Three of these slide radially in an air gripper and carry the user's fingers; 9,000 are needed a year. Heights are from the slot's floor, radii from the gripper's axis, jaws closed.
- Slot: 14.2 × 6 mm, then a neck 8.04 mm wide up to 10.5 mm, its lower edges chamfered by 0.5 mm. Hard anodising then takes 0.025 mm off the slot's height and the neck's width.
- Drive: a T-rib 7.6 mm wide, hooks 1.7 mm thick, on a 2.4 mm stem. Its back slopes inward at 34° from the axis, starting from radius 12 mm at the floor. It pushes with 188 N and pulls with 169 N axially; rarely, triple.
- Front plate: from 8.6 to 10.5 mm high, reaching radius 9.1 mm under the jaw.
- Finger: seat at 13.5 mm; M4 screws at radii 12.5 and 23.5 mm, 8 mm of thread; 2 mm key midway.
- Finger load: 115 N inward or 104 N outward, 30 mm above the seat.
- Travel 4.2 mm outward; greased, with coolant mist and chips.

A long finger tips the jaw in its slot, so foot and neck are bearing faces. They are milled in 420 stainless steel from flat bar, hardened, then ground. The foot is 14 mm wide and 5.94 mm high and the neck 7.98 mm wide, which leaves 0.06 mm of play in height and at the neck, or 0.035 mm once the slot is hard anodised. The grinding wheel runs out in a 0.5 mm fillet at the neck's root.

The sloping end has a T-recess 1.8 mm deep behind two lips 2 mm thick. Their 4 mm mouth passes the rib's stem, and 0.8 mm radii ease the corners. The recess is wider than the neck, so above the foot it is open to both sides.

A slit 2.5 mm high and 1.6 mm long clears the front plate by 0.3 mm above and below. It ends at radius 9.6 mm, so the inner finger thread keeps solid metal around it. The foot tapers toward its inner end to find the slot at assembly.

CAD program (FreeCAD, mm):

```python
"""Jaw. X runs outward from the inner end of its pads, at radius 8 from the gripper's axis; Z runs up from its underside.

BODY_H, SLOT_Z and PLATE_Z are heights from the gripper's rear face, where the slot's floor lies at 31.5.
"""

import math

import FreeCAD as App
import Part
from FreeCAD import Vector

M4 = (4, 0.7, 3.3)
DRILL_POINT, MOUTH = 140, 1.1  # carbide drills; a tapped hole is countersunk to 1.1 x its thread
TAP_LEAD, TAP_ROOM = 2, 1.5  # pitches: a bottoming tap runs past the full thread, and the drill past the tap
EDGE = 0.3
BODY_H = 42
SLOT_Z, SLOT_H = 31.5, 6
SLOT_NECK = 8.04
GUIDE_PLAY = 0.06  # the hard anodising takes 0.025 of it; each jaw is matched to its slot
JAW_R, JAW_L, JAW_H = 8, 20, 13.5
NECK_W, FOOT_W, FOOT_H = SLOT_NECK - GUIDE_PLAY, 14, SLOT_H - GUIDE_PLAY
JAW_CORNER = 0.5
ROOT_FILLET = 0.5  # the grinding wheel runs out in it
FINGER_HOLES, FINGER_THREAD = (4.5, 15.5), 8
KEY_W, KEY_DEEP = 2.02, 2  # cross slot for the finger's 2 mm key
BEAK_L, BEAK_W = 4.2, 7.4  # the hooked end, under the front plate; neck and foot taper to it at 45 degrees
WING_LEAD_D, WING_LEAD_OFF, WING_LEAD_DEEP = 2.38, 0.6, 0.55  # a ball mill breaks the foot's leading top edges by 0.4
RELIEF_L, RELIEF_GAP = 1.6, 0.3  # the slit that passes over the plate
PLATE_T = 1.9
PLATE_Z = BODY_H - PLATE_T
WEDGE_ANGLE = 34
HOOK_R = 12  # where the recess's floor meets the jaw's underside
HOOK_W, HOOK_T, HOOK_MOUTH, LIP_T = 8.4, 1.8, 4, 2  # its flats are wider than the neck, so it is open to both sides above the foot
HOOK_ROOT = 0.8  # radius at the roots of the hooks and of the lips, beyond their working faces


def point_length(d):
    """Length of a drill's point."""
    return d / 2 / math.tan(math.radians(DRILL_POINT / 2))


def tap_depths(thread, full):
    """How deep tap and drill go for a full thread of that length."""
    return [round(full + pitches * thread[1], 2) for pitches in (TAP_LEAD, TAP_LEAD + TAP_ROOM)]


def tapped_hole(thread, full):
    """The room of a blind tapped hole with a countersunk mouth, from z = 0 downward."""
    depth, drilled = tap_depths(thread, full)
    major, core = thread[0] / 2, thread[2] / 2
    mouth = major * MOUTH
    point = point_length(2 * core)
    hole = Part.makeCone(0, core, point, Vector(0, 0, -drilled - point))
    return hole.multiFuse([
        Part.makeCylinder(core, drilled - depth, Vector(0, 0, -drilled)),
        Part.makeCylinder(major, depth + major - mouth, Vector(0, 0, -depth)),
        Part.makeCone(major, mouth, mouth - major, Vector(0, 0, major - mouth)),
    ]).removeSplitter()


def slope_plane(x, z):
    """Square to the wedge's slope through (x, z): its X leaves the slope outward, its Z runs up the slope."""
    return App.Placement(Vector(x, 0, z), App.Rotation(Vector(0, 1, 0), -WEDGE_ANGLE))


def upright_edges(shape, x_min=-JAW_L):
    """The edges along Z that lie beyond x_min."""
    return [e for e in shape.Edges
            if abs(e.tangentAt(e.FirstParameter).z) > 0.9 and e.CenterOfMass.x > x_min]


RELIEF_Z = PLATE_Z - SLOT_Z - RELIEF_GAP
RELIEF_H = PLATE_T + 2 * RELIEF_GAP
FOOT_TAPER = (FOOT_W - BEAK_W) / 2


def wing_lead_plane(side):
    """Square to a taper of the jaw's foot, at the bottom of its lead-in: X points up, Z along the taper."""
    middle = Vector(FOOT_TAPER / 2 - BEAK_L, side * (FOOT_W + BEAK_W) / 4, FOOT_H - WING_LEAD_DEEP)
    x_dir, z_dir = Vector(0, 0, 1), Vector(1, side, 0)
    return App.Placement(middle + Vector(-1, side, 0).normalize() * WING_LEAD_OFF,
                         App.Rotation(x_dir, z_dir.cross(x_dir), z_dir, "ZXY"))


# Neck and beak on a slab, with a fillet at their root
slab = Part.makeBox(2 * JAW_L, 2 * FOOT_W, FOOT_H, Vector(-JAW_L / 2, -FOOT_W, 0))
neck = Part.makeBox(BEAK_L + JAW_L, NECK_W, RELIEF_Z - FOOT_H, Vector(-BEAK_L, -NECK_W / 2, FOOT_H))
neck = neck.makeFillet(JAW_CORNER, upright_edges(neck, JAW_L / 2))
jaw = slab.fuse(neck).removeSplitter()
root = [e for e in jaw.Edges
        if abs(e.BoundBox.ZMin - FOOT_H) < 0.01 and abs(e.BoundBox.ZMax - FOOT_H) < 0.01
        and abs(e.CenterOfMass.y) < FOOT_W / 2 and -BEAK_L - 1 < e.CenterOfMass.x < JAW_L + 1]
jaw = jaw.makeFillet(ROOT_FILLET, root)

# Two pads, with the cross slot and the finger threads
pads = Part.makeBox(JAW_L, NECK_W, JAW_H - RELIEF_Z, Vector(0, -NECK_W / 2, RELIEF_Z))
pads = pads.makeFillet(JAW_CORNER, upright_edges(pads))
pads = pads.makeChamfer(EDGE, [e for e in pads.Edges if e.CenterOfMass.z > JAW_H - 0.01])
jaw = jaw.fuse(pads).removeSplitter()
jaw = jaw.cut(Part.makeBox(KEY_W, FOOT_W, KEY_DEEP, Vector((JAW_L - KEY_W) / 2, -FOOT_W / 2, JAW_H - KEY_DEEP)))
for x in FINGER_HOLES:
    jaw = jaw.cut(tapped_hole(M4, FINGER_THREAD).translated(Vector(x, 0, JAW_H)))

# Foot and beak, tapered at the inner end so that they find their slot
outline = Part.makePolygon([
    Vector(-BEAK_L, -BEAK_W / 2, 0), Vector(FOOT_TAPER - BEAK_L, -FOOT_W / 2, 0), Vector(JAW_L, -FOOT_W / 2, 0),
    Vector(JAW_L, FOOT_W / 2, 0), Vector(FOOT_TAPER - BEAK_L, FOOT_W / 2, 0), Vector(-BEAK_L, BEAK_W / 2, 0),
    Vector(-BEAK_L, -BEAK_W / 2, 0)])
foot = Part.Face(outline).extrude(Vector(0, 0, JAW_H))
foot = foot.makeFillet(JAW_CORNER, upright_edges(foot, JAW_L / 2))
foot = foot.makeChamfer(EDGE, [e for e in foot.Edges if e.CenterOfMass.z < 0.01])
jaw = jaw.common(foot).removeSplitter()
for y in (-FOOT_W / 2, FOOT_W / 2):
    diamond = Part.makePolygon([
        Vector(-JAW_L, y + EDGE, FOOT_H), Vector(-JAW_L, y, FOOT_H + EDGE), Vector(-JAW_L, y - EDGE, FOOT_H),
        Vector(-JAW_L, y, FOOT_H - EDGE), Vector(-JAW_L, y + EDGE, FOOT_H)])
    jaw = jaw.cut(Part.Face(diamond).extrude(Vector(2 * JAW_L, 0, 0)))

# Lead-in along the top of each taper
r = WING_LEAD_D / 2
ball = Part.Arc(Vector(r, r, -FOOT_TAPER), Vector(0, 0, -FOOT_TAPER), Vector(r, -r, -FOOT_TAPER)).toShape()
sides = Part.makePolygon([Vector(r, -r, -FOOT_TAPER), Vector(JAW_H, -r, -FOOT_TAPER),
                          Vector(JAW_H, r, -FOOT_TAPER), Vector(r, r, -FOOT_TAPER)])
wing_lead = Part.Face(Part.Wire([ball] + sides.Edges)).extrude(Vector(0, 0, 2 * FOOT_TAPER))
for side in (-1, 1):
    jaw = jaw.cut(wing_lead.transformed(wing_lead_plane(side).toMatrix()))

# The slit that passes over the front plate
jaw = jaw.cut(Part.makeBox(2 * RELIEF_L, FOOT_W, RELIEF_H, Vector(-RELIEF_L, -FOOT_W / 2, RELIEF_Z)))

# Sloping end with the T-recess
hook_w = HOOK_W + 2 * HOOK_ROOT
recess = Part.makeBox(HOOK_T, hook_w, 2 * JAW_L, Vector(-HOOK_T, -hook_w / 2, -JAW_L))
recess = recess.makeFillet(HOOK_ROOT, upright_edges(recess))
recess = recess.multiFuse([
    Part.makeBox(HOOK_T + LIP_T, HOOK_MOUTH, 2 * JAW_L, Vector(-HOOK_T - LIP_T, -HOOK_MOUTH / 2, -JAW_L)),
    Part.makeBox(JAW_H, 2 * FOOT_W, 2 * JAW_L, Vector(-HOOK_T - LIP_T - JAW_H, -FOOT_W, -JAW_L)),
]).removeSplitter()
jaw = jaw.cut(recess.transformed(slope_plane(HOOK_R - JAW_R, 0).toMatrix()))

result = jaw.removeSplitter()
Part.show(result)
```
